Design the front shell by which an indoor robot feels furniture. Heights are from the floor, angles from straight ahead and radii from the robot's centre.

- It slides 4 mm rearward, pushed back by two leaf springs that bear on its inside at about ±10°, height 35.
- The fixed body, radius 165, starts 18 mm ahead of the centre. The front deck's top is at 77.5, and its edge at radius 153 must stay covered.
- A retaining strip closes it from below at 14.6, with ten 2.2 mm screws on radius 163, 9.2° apart.
- Six sensors look out at ±8°, ±24° and ±40°, height 53, each with two lenses 7 mm apart, one above the other.
- Two more look 45° down through the shell at ±16°, height 48, lenses side by side. Emitter light must not reach the receiver.
- A dark window strip, 1 x 22.6 mm, spans ±61°.
- An infrared receiver, 19 mm across with a 12 mm shank, stands on top, 154 ahead.
- Overall radius at most 200. Five a year.

The shell has to take knocks and hold a window, a receiver and ten screws, so I print it in PETG, crown down, with supports under the shoulder and under the ten screw bosses, which start in the air 0.8 mm clear of the wall. Its wall is 2.5 mm, four printed beads.

It wraps 81° to each side at radius 170. Its ends then stay about 4 mm clear of the fixed body when pushed fully back. The top curves inward to a 2 mm lip at radius 148, which covers the deck's edge and slides 0.5 mm above it.

The window lies in a rebate 1 mm deep, so it ends flush and 1.5 mm of wall remains behind it. Each lens has its own port through that wall. A 2 mm bar between the two ports touches the window and blocks stray light from the emitter.

Below, ten 7 mm bosses take the strip's screws. The foot draws in to radius 167 under a height of 28.

The part in FreeCAD (millimetres):

```python
"""Bumper."""

import math
import FreeCAD as App
import Part
from FreeCAD import Vector

LEFT, RIGHT = 1, -1
SIDES = (LEFT, RIGHT)
ORIGIN, UP = Vector(0, 0, 0), Vector(0, 0, 1)


def polar(radius, degrees):
    return radius * math.cos(math.radians(degrees)), radius * math.sin(math.radians(degrees))


SMALL_PILOT = 1.9
BOSS_D = 7
BASE_R = 170
WALL = 3
FLOOR_Z = 15  # underside of the chassis
SHOULDER_Z = 64
COVER_TOP = 76
COVER_Z = COVER_TOP - WALL
FACE_T = 1.5
BUMPER_HALF = 81  # degrees to each side of the front
BUMPER_WALL = 2.5
BUMPER_Z = FLOOR_Z - 0.4
BUMPER_FOOT_R, BUMPER_WAIST_Z = 167, 28
BUMPER_TOP, BUMPER_CROWN_R = 80, 157
LIP_R, LIP_Z = 148, COVER_TOP + FACE_T + 0.5
SEAM_R = 155
CUSP_Y, CUSP_HALF = -139, 29
WINDOW_Z, WINDOW_HALF, WINDOW_T = (41, SHOULDER_Z), 61, 1
KNOB_Y = -154
KNOB_D = 19
KNOB_SHANK = 12
STRIP_SCREW_R = 163
STRIP_SCREWS = [polar(STRIP_SCREW_R, -90 + 9.2 * (k - 4.5)) for k in range(10)]
FACET_STEP = 16
FACETS = [FACET_STEP * (k - 2.5) for k in range(6)]
WALL_SENSOR_Z = 53
STEP_ANGLE = 16
WALL_PORT, STEP_PORT, STEP_PORT_Z, BAFFLE = (10, 7), (7, 12), 48, 2  # one port for each lens, and the bar between the two


def rounds(d, z0, z1, spots=((0, 0),)):
    """Upright bosses, or holes, from z0 to z1."""
    return [Part.makeCylinder(d / 2, z1 - z0, Vector(x, y, z0)) for x, y in spots]


def radius_arc(start, end, radius):
    """An arc in the XZ plane; it bulges to the left of its chord, or to the right if the radius is negative."""
    chord = end - start
    sagitta = abs(radius) - math.sqrt(radius ** 2 - (chord.Length / 2) ** 2)
    side = Vector(-chord.z, 0, chord.x).normalize()
    middle = (start + end) * 0.5 + side * math.copysign(sagitta, radius)
    return Part.Arc(start, middle, end).toShape()


def port(size, angle, x, z):
    """A cutter through the front wall, centred x along the wall and z up."""
    width, height = size
    depth = 4 * BUMPER_WALL
    box = Part.makeBox(width, depth, height, Vector(x - width / 2, -BASE_R - depth / 2, z - height / 2))
    return box.rotated(ORIGIN, UP, angle)


inside = BASE_R - BUMPER_WALL
shoulder, crown = Vector(BASE_R, 0, SHOULDER_Z), Vector(BUMPER_CROWN_R, 0, BUMPER_TOP)
inner_crown, inner_shoulder = Vector(BUMPER_CROWN_R - 1, 0, LIP_Z), Vector(inside, 0, SHOULDER_Z)
outer_wall = Part.makePolygon([Vector(BUMPER_FOOT_R, 0, BUMPER_Z), Vector(BASE_R, 0, BUMPER_WAIST_Z), shoulder])
lip = Part.makePolygon([
    crown, Vector(SEAM_R + 0.5, 0, BUMPER_TOP), Vector(SEAM_R, 0, BUMPER_TOP - 0.7), Vector(SEAM_R - 0.5, 0, BUMPER_TOP),
    Vector(LIP_R, 0, BUMPER_TOP), Vector(LIP_R, 0, LIP_Z), inner_crown])
inner_wall = Part.makePolygon([
    inner_shoulder, Vector(inside, 0, BUMPER_WAIST_Z), Vector(BUMPER_FOOT_R - BUMPER_WALL, 0, BUMPER_Z),
    Vector(BUMPER_FOOT_R, 0, BUMPER_Z)])
profile = Part.Wire(outer_wall.Edges + [radius_arc(shoulder, crown, -17)] + lip.Edges
                    + [radius_arc(inner_crown, inner_shoulder, 14.5)] + inner_wall.Edges)
bumper = Part.Face(profile).revolve(ORIGIN, UP, 2 * BUMPER_HALF)
bumper = bumper.rotated(ORIGIN, UP, -90 - BUMPER_HALF)

# Cusp and seat of the dock receiver
cusp_r = 14
slope = math.atan2(CUSP_Y + LIP_R, CUSP_HALF)
round_y = CUSP_Y + 2 - cusp_r / math.cos(slope)  # centre of the cusp's rounded tip
tip_right = Vector(cusp_r * math.sin(slope), round_y + cusp_r * math.cos(slope), LIP_Z)
tip_left = Vector(-tip_right.x, tip_right.y, LIP_Z)
tip = Part.Arc(tip_right, Vector(0, round_y + cusp_r, LIP_Z), tip_left).toShape()
sides = Part.makePolygon([
    tip_left, Vector(-CUSP_HALF, -LIP_R + 2, LIP_Z), Vector(-CUSP_HALF, -LIP_R, LIP_Z), Vector(0, -SEAM_R + 1, LIP_Z),
    Vector(CUSP_HALF, -LIP_R, LIP_Z), Vector(CUSP_HALF, -LIP_R + 2, LIP_Z), tip_right])
cusp = Part.Face(Part.Wire(sides.Edges + [tip])).extrude(Vector(0, 0, BUMPER_TOP - LIP_Z))
seat = rounds(KNOB_D + 2, LIP_Z, BUMPER_TOP, [(0, KNOB_Y)])
cusp = cusp.fuse(seat).removeSplitter()
bumper = bumper.fuse(cusp).removeSplitter()
bumper = bumper.cut(rounds(KNOB_SHANK + 0.2, COVER_Z, BUMPER_TOP, [(0, KNOB_Y)]))

# Rebate for the window
window_half = WINDOW_HALF + 0.1
window_height = WINDOW_Z[1] - WINDOW_Z[0]
rebate = Part.makeCylinder(BASE_R + 1, window_height, Vector(0, 0, WINDOW_Z[0]), UP, 2 * window_half)
rebate = rebate.rotated(ORIGIN, UP, -90 - window_half)
rebate = rebate.cut(Part.makeCylinder(BASE_R - WINDOW_T, window_height, Vector(0, 0, WINDOW_Z[0])))
bumper = bumper.cut(rebate)

# Ports; the bar between each two lies against the window, and keeps the emitter's glare from the receiver
ports = [port(WALL_PORT, angle, 0, WALL_SENSOR_Z + k * (WALL_PORT[1] + BAFFLE) / 2) for angle in FACETS for k in (-1, 1)]
ports += [port(STEP_PORT, side * STEP_ANGLE, k * (STEP_PORT[0] + BAFFLE) / 2, STEP_PORT_Z) for side in SIDES for k in (-1, 1)]
bumper = bumper.cut(ports)

# Bosses for the strip
bumper = bumper.fuse(rounds(BOSS_D, BUMPER_Z, BUMPER_WAIST_Z - 1, STRIP_SCREWS)).removeSplitter()
bumper = bumper.cut(rounds(SMALL_PILOT, BUMPER_Z, BUMPER_Z + 11, STRIP_SCREWS))

result = bumper.removeSplitter()
Part.show(result)
```
